Two of these plates press a row of six cells, 33.9 kg, and hold it in its case. The ends are mirror images. Millimetres from the centre of the pressing face: u rearward, v up, w away from the cells.

Cells in film: 174.9 (u) x 204.6 (v), pressed with about 3 kN, to be tested.
Two straps, 19.05 wide, loop round both plates at v ±57.
Case: M6 bosses along u, faces at u -67, v ±80, w 38; 8 mm dowels on the right.
Busbar carrier: M4 in the top edge, u -41.5 and 0, w 7.
Partition, fuse holder: M4 along u, seats at u 90, v ±20 and ±80, w 7.
Circuit board, left only: M3 along w, seats at w 34, u -50 and 66, v ±38.

Hooks lower the row by the plates' rear edges. Dry, up to 52 °C. 60,000 a year.

The plate is a beam: the cells push on its middle, and the straps hold it at its front and rear edges, 175 mm apart. It needs depth more than mass, so I die cast it in A380, 26 deep, as a 4 mm wall with a grid of ribs 3 thick at their tops. The twenty pockets save up to 20 x 30 cm3 x 2.7 g/cm3 = 1.6 kg.

The holes are the same above and below the middle. One casting therefore serves both ends, upside down on the left.

The outer edges are rounded at R4 for the straps, and low guides keep these in line. Two ears reach the case bosses and are milled on both sides to 5.5. Their holes are 8.3: on the right they fit the dowels, on the left they leave an M6 bolt 1.15 each way for the row's length. Two holes of 10 in the rear edge take the lifting hooks.

The part in CadQuery (millimetres):

```python
"""End plate."""

from math import radians, sin, tan
import cadquery as cq


def slope(degrees):
    return tan(radians(degrees))


SIDES = (-1, 1)
STEP_R = 1
STOCK = 0.5
EAR_DRAFT = 1.2
SHARP = sin(radians(20))
BOSS_DRAFT = 2
CELL_L = 173.9
CELL_H = 204.6
FILM_T = 0.5
CELL_Y, CELL_Z = 94, 20
CELL_MIDDLE = CELL_Z + CELL_H / 2
PLATE_T, PLATE_WALL, PLATE_RIM, PLATE_RIB, PLATE_POCKETS, PLATE_GRID, PLATE_DRAFT = 26, 4, 4, 3, (4, 5), (41.5, 40), 1.2
PLATE_L = CELL_L + 2 * FILM_T
SCREW_LINE = 7
POCKET_REACH = 1.3
LIFTING_HOLE = 10
PLATE_REAR = CELL_Y + PLATE_L / 2
EAR_REACH, EAR_OFFSET, EAR_W, EAR_T, EAR_R, EAR_STOCK, EAR_HOLE = 38, 2 * PLATE_GRID[1], 25, 5.5, 8, 0.3, 8.3
STACK_BOSS_Y = 27
STRAP_W = 19.05
STRAP_OFFSET = 57
STRAP_GUIDE = (2.6, 5, 1.5)
STANDOFF_W, STANDOFF_Y, STANDOFF_Z = 7, PLATE_REAR + 2.5, [CELL_MIDDLE + k * PLATE_GRID[1] for k in (-2, -0.5, 0.5, 2)]
CARRIER_SCREW_Y = (-PLATE_GRID[0], 0)
BMS_POST = 34
BMS_OFFSET = 8
BMS_HOLES = [(u * 58, v * 38) for u in SIDES for v in SIDES]
POST_D = 8


def pads(points, w, h, depth, draft, z=0):
    """Rectangular features that stand on a level and narrow upwards by the draft."""
    return cq.Workplane("XY", origin=(0, 0, z)).pushPoints(points).rect(w, h).extrude(depth, taper=draft)


def inside_corner(part):
    """A test for the sharp inside corners of a piece."""
    def test(edge):
        faces = edge.ancestors(part, "Face").Faces()
        middle = edge.positionAt(0.5)
        first, last = faces[0].normalAt(middle), faces[-1].normalAt(middle)
        return first.cross(last).Length > SHARP and part.isInside(middle + (first - last) * 0.01)

    return test


PLATE_LEAN, EAR_X = SCREW_LINE * slope(PLATE_DRAFT), STACK_BOSS_Y - CELL_Y + EAR_T / 2
CARRIER_FACE, CARRIER_D, CARRIER_DEPTH = CELL_H / 2 - PLATE_LEAN / 2, 4, 10
STANDOFF_FACE, STANDOFF_D, STANDOFF_DEPTH = STANDOFF_Y - CELL_Y - PLATE_LEAN / 2, 4, 12.5
STANDOFF_ROW = [z - CELL_MIDDLE for z in STANDOFF_Z]
(columns, rows), (across, up) = PLATE_POCKETS, PLATE_GRID

plate = (
    cq.Workplane("XY")
    .rect(PLATE_L, CELL_H)
    .extrude(PLATE_T, taper=PLATE_DRAFT)
    .faces(">Z")
    .edges("|Y")
    .fillet(PLATE_RIM)
)
plate = plate.union(
    pads([(STANDOFF_Y - CELL_Y - PLATE_RIM / 2, y) for y in STANDOFF_ROW], PLATE_RIM, STANDOFF_W, SCREW_LINE + 6, PLATE_DRAFT)
)

pocket_size = (across - PLATE_RIB, up - PLATE_RIB)
pocket_plane = cq.Plane(origin=(0, 0, PLATE_T), xDir=(1, 0, 0), normal=(0, 0, -1))
plate = plate.cut(
    cq.Workplane(pocket_plane)
    .rarray(across, up, columns, rows)
    .rect(*pocket_size)
    .extrude(PLATE_T - PLATE_WALL, taper=BOSS_DRAFT)
)
# the rear pockets reach further, which keeps the rim thin at the standoffs
rear_x = (columns - 1) / 2 * across + POCKET_REACH
plate = plate.cut(
    cq.Workplane(pocket_plane)
    .pushPoints([(rear_x, (row - (rows - 1) / 2) * up) for row in range(rows)])
    .rect(*pocket_size)
    .extrude(PLATE_T - PLATE_WALL, taper=BOSS_DRAFT)
)

# bosses behind the threads in the rim
long = CARRIER_DEPTH + 2
plate = plate.union(
    pads([(x, side * (CARRIER_FACE - long / 2 - 3)) for side in SIDES for x in CARRIER_SCREW_Y],
         2 * CARRIER_D, long, SCREW_LINE + 4, BOSS_DRAFT, z=1)
)
long = STANDOFF_DEPTH + 2
plate = plate.union(
    pads([(STANDOFF_FACE - long / 2 - 3, y) for y in STANDOFF_ROW],
         long, 2 * STANDOFF_D, SCREW_LINE + 4, BOSS_DRAFT, z=1)
)

post_r = (POST_D - 1) / 2
post = cq.Solid.makeCone(post_r + (BMS_POST - 1) * slope(PLATE_DRAFT), post_r, BMS_POST - 1)
for u, v in BMS_HOLES:
    plate = plate.union(cq.Workplane(obj=post.translate(cq.Vector(BMS_OFFSET + u, v, 1))))

# a cast lug that is EAR_T thick, plus stock, at its rounded end
ear_length = EAR_REACH + EAR_R
ear = (
    cq.Workplane("XY")
    .rect(EAR_T + 2 * EAR_STOCK + 2 * ear_length * slope(EAR_DRAFT), EAR_W)
    .extrude(ear_length, taper=EAR_DRAFT)
    .faces(">Z")
    .edges("|X")
    .fillet(EAR_R)
)
for side in SIDES:
    plate = plate.union(ear.translate((EAR_X, side * EAR_OFFSET, 0)))
# a web across each ear
plate = plate.union(
    pads([(-1.5 * across, side * EAR_OFFSET) for side in SIDES], across, PLATE_RIB + 1, PLATE_T - 3, BOSS_DRAFT)
)

plate = plate.edges().filter(inside_corner(plate.val())).fillet(STEP_R)

guide_w, guide_h, guide_t = STRAP_GUIDE
plate = plate.union(
    pads([(column * across, side * STRAP_OFFSET + edge * (STRAP_W + guide_h + 0.4) / 2)
          for column in SIDES for side in SIDES for edge in SIDES],
         guide_w, guide_h, guide_t, 5, z=PLATE_T)
)

for side in SIDES:
    plate = plate.cut(
        cq.Workplane("XY", origin=(EAR_X + side * (EAR_T / 2 + STOCK), 0, EAR_REACH)).box(2 * STOCK, CELL_H, 2 * EAR_R)
    )
    plate = plate.cut(
        cq.Workplane("XZ", origin=(0, side * CARRIER_FACE, SCREW_LINE))
        .pushPoints([(x, 0) for x in CARRIER_SCREW_Y])
        .circle(CARRIER_D / 2)
        .extrude(side * CARRIER_DEPTH)
    )

plate = plate.cut(
    cq.Workplane("YZ", origin=(STANDOFF_FACE, 0, SCREW_LINE))
    .pushPoints([(y, 0) for y in STANDOFF_ROW])
    .circle(STANDOFF_D / 2)
    .extrude(-STANDOFF_DEPTH)
)
plate = plate.cut(
    cq.Workplane("XY", origin=(BMS_OFFSET, 0, BMS_POST)).pushPoints(BMS_HOLES).circle(3 / 2).extrude(-8)
)
plate = plate.cut(
    cq.Workplane("YZ", origin=(STACK_BOSS_Y - CELL_Y, 0, EAR_REACH))
    .pushPoints([(side * EAR_OFFSET, 0) for side in SIDES])
    .circle(EAR_HOLE / 2)
    .extrude(EAR_T)
)
# for the hooks that lower the stack into the shell
plate = plate.cut(
    cq.Workplane("YZ", origin=(PLATE_L / 2, 0, PLATE_T / 2 + 1))
    .pushPoints([(side * PLATE_GRID[1], 0) for side in SIDES])
    .circle(LIFTING_HOLE / 2)
    .extrude(-(PLATE_RIM + 2))
)

result = plate
```
